A welding robot's stand has two upright side members, and this is one of them; we need 800 a year. Measure x forward from the swivel axis and z up from the foot plate. The top plate, 300 mm square and 20 thick, lies at z = 302. Two 12 mm cross webs, 226 mm wide, join the side members over their full height, at x = 47 to 59 and 97 to 109; the rear one has a 60 mm wide notch at each end. M16 threads for the robot come through the top plate 125 mm to each side of the centre line, at x = ±125, and must stay open below. Behind the webs sits a connector box, 78 mm high, from x = −127 to 10; a hand must reach it from the side. An emergency stop puts 4.2 kN m on the stand, fore and aft. It stands in a welding shop.

The two plates must be held apart stiffly, yet the space behind the webs has to stay open. That gives a C: a column from x = 46 to 110, with an arm along each plate back to x = −114. Both ends stop short of the M16 threads.

I cut it from 12 mm S235 by laser, so the curved outline costs no tooling, and the edges are ready to weld. The laser leaves the free edges sharp, though, and a hand that reaches for the connector box could be cut on them. So every edge of the outline that isn't welded to a plate has a 0.5 mm chamfer, on both faces. With the webs the column is a box, and 4.2 kN m gives 42 MPa at the notches. The arms work harder. A rear robot screw pulls 4.2 / (2 × 0.25) = 8.4 kN, 171 mm behind the column. With half the 20 mm top plate as its flange, an arm 36 mm deep at the root sees about 140 MPa, of 235. It tapers to 25 mm at the tip, where the moment fades. A 46 mm radius leads each arm into the column.

The part in CadQuery (millimetres):

```python
"""Pedestal cheek, drawn lying flat: x is the brief's x, y is the brief's z, and the thickness runs along z."""

import cadquery as cq

BASE_Z = 342
FOOT_T = 20
TOP_T = 20
CHEEK_T = 12
EDGE_BREAK = 0.5  # chamfer on cut edges that a hand meets
COLUMN_H = BASE_Z - TOP_T - FOOT_T
COLUMN_BACK, COLUMN_FRONT, CHEEK_TIP = 46, 110, -114
CHEEK_TIP_H, CHEEK_ROOT_H, CHEEK_R = 25, 36, 46
TIP_R = 16
CHEEK_OUTLINE = [(CHEEK_TIP, 0), (COLUMN_FRONT, 0), (COLUMN_FRONT, COLUMN_H), (CHEEK_TIP, COLUMN_H), (CHEEK_TIP, COLUMN_H - CHEEK_TIP_H),
                 (COLUMN_BACK, COLUMN_H - CHEEK_ROOT_H), (COLUMN_BACK, CHEEK_ROOT_H), (CHEEK_TIP, CHEEK_TIP_H)]


def between_plates(edge):
    """True for an edge that lies clear of the foot plate and the top plate."""
    return 1 < edge.Center().y < COLUMN_H - 1


cheek = cq.Workplane("XY").polyline(CHEEK_OUTLINE).close().extrude(CHEEK_T)
cheek = cheek.edges("|Z").edges(">>X[1]").fillet(CHEEK_R)
cheek = cheek.edges("|Z").edges("<X").filter(between_plates).fillet(TIP_R)
# the edges along the foot plate and the top plate stay square for their welds
cheek = cheek.faces("|Z").edges().filter(between_plates).chamfer(EDGE_BREAK)

result = cheek
```
